The operator of a field rover reads a touch display outdoors while standing behind the machine. This part keeps high sun off it. Datum: the middle of the top face of the bar that the display hangs from.

- Bar: 30 mm wide, running left to right, with a T-slot along its top that takes M6 slot nuts. Posts at its ends leave 590 mm between them.
- Visible screen: 250 wide, its middle 36 to the operator's left of the datum. Its top edge is 61 behind the datum and 64 below; its bottom edge is 84 behind and 232 below.
- Sun 65° high from behind must not reach the upper half of the screen.
- Sight lines that rise up to 30° from the screen's top edge must stay free.
- Someone may rest a hand on the edge: 50 N.
- One is needed a year.

Shade and sight pull against each other. An edge 152 mm behind the bar's centre shades the upper half of the screen once the sun is above 62°. From the screen's top edge the operator still sees out at up to 35°. Full shade would need a deeper roof that hides the screen from someone standing close, so the lower half is left in the sun until it stands at about 74°.

The plate is 400 mm wide and centred on the bar, so it passes the screen by 39 mm on the left and 111 mm on the right. Its front edge is flush with the bar. It is laser cut from 3 mm 5052 aluminium and powder coated. Fifty newtons at the edge bend it about 0.7 mm over the 137 mm overhang.

Two 6.6 mm holes, 240 mm apart, take M6 screws into the bar's slot. The plate lies flat on the bar, so no bracket is needed.

The part in FreeCAD (millimetres):

```python
"""Visor."""

import FreeCAD as App
import Part
from FreeCAD import Vector

BOTH = (-1, 1)
CLEAR = {3: 3.4, 4: 4.5, 5: 5.5, 6: 6.6, 8: 9, 10: 11, 12: 13.5}  # ISO 273 medium
SMALL = 30
CONSOLE_BOLT_Y = 120
SHADE_T = 3

plate = Part.makeBox(152 + SMALL / 2, 400, SHADE_T, Vector(-SMALL / 2, -200, 0))
corners = [e for e in plate.Edges if e.BoundBox.ZLength > SHADE_T / 2]
plate = plate.makeFillet(5, corners)

holes = [
    Part.makeCylinder(CLEAR[6] / 2, SHADE_T, Vector(0, s * CONSOLE_BOLT_Y, 0))
    for s in BOTH
]

result = plate.cut(holes)
Part.show(result)
```
